A balance's load cell moves at its rear end, but the pan stands over its middle. The carrier bridges that distance. Coordinates in mm: x right, y rearward from the pan's axis, z up from the cell's raised end.

- Cell: raised end y 36 to 52; M4 screws from below (±6,44), ends at z 8.5; 3 mm dowels (±9,49). Elsewhere the cell and its coating reach z -1
- Pan post: M6 stud (0,0), ends at z 0.5, clamping a 27 mm seat at z 8
- Downward stop: M3 x 12 set screw (6,-46), travelling with the carrier, tip at z -1
- Upward stop, fixed: 4 mm shank (-6,-46), 7 mm head from z 8.5
- Weighing hook: M3 shank (-4.5,62)
- Moving lift arms: inner faces at x ±17.2

It carries 21.6 N in weighing. Somebody may push 200 N anywhere on the 180 mm pan. Indoors, 10 to 30 °C; 4,000 a year.

A straight bar does this job, so I saw it from 25 x 8 mm flat stock in 6061-T6. Only the ends and holes are cut, and all holes are made in one set-up, which keeps post, dowels and stops in place to each other.

The bar is 119.5 mm long, from the stops in front to just behind the hook. Its width leaves 4.7 mm to each lift arm. Its thickness puts the seat at its height and gives the M4 screws 8 mm of thread.

The hardest case is 200 N on the pan's front edge, 90 + 44 = 134 mm from the M4 screws. The two holes leave 17 mm of width there, so the section modulus is 17 x 8² / 6 = 181 mm³. Even if the stops gave no help, 200 x 134 / 181 = 148 MPa stays below the alloy's yield of about 240 MPa.

The upward stop's shank passes through a 6 mm hole with 1 mm all round, because rubbing there would falsify the reading. Its 7 mm head still can't pass.

CAD program (FreeCAD, mm):

```python
"""Carrier."""

import FreeCAD as App
import Part
from FreeCAD import Vector

CELL_L = 104
CELL_END = 16
CELL_SCREW_X = 6
CELL_SCREW_Y = CELL_L / 2 - CELL_END / 2
CARRIER_W, CARRIER_T, CARRIER_TAIL = 25, 8, 67.5
STOP_Y = -46
DOWEL_TIGHT = 2.98
DOWEL_X = 9
DOWEL_Y = 49
HOOK_Y = 62
HOOK_D = 3
HOOK_R = 4.5
POST_M = 6
CARRIER_HOLES = [(0, 0, POST_M, True), (CELL_SCREW_X, STOP_Y, 3, True), (-HOOK_R, HOOK_Y, HOOK_D, True), (-CELL_SCREW_X, STOP_Y, 6, False),
                 *[(s * CELL_SCREW_X, CELL_SCREW_Y, 4, True) for s in (-1, 1)],
                 *[(s * DOWEL_X, DOWEL_Y, DOWEL_TIGHT, False) for s in (-1, 1)]]  # x, y, diameter, tapped

carrier = Part.makeBox(CARRIER_W, CELL_L / 2 + CARRIER_TAIL, CARRIER_T, Vector(-CARRIER_W / 2, -CELL_L / 2, 0))
carrier = carrier.cut([Part.makeCylinder(d / 2, CARRIER_T + 2, Vector(x, y, -1)) for x, y, d, _ in CARRIER_HOLES])

result = carrier
Part.show(result)
```
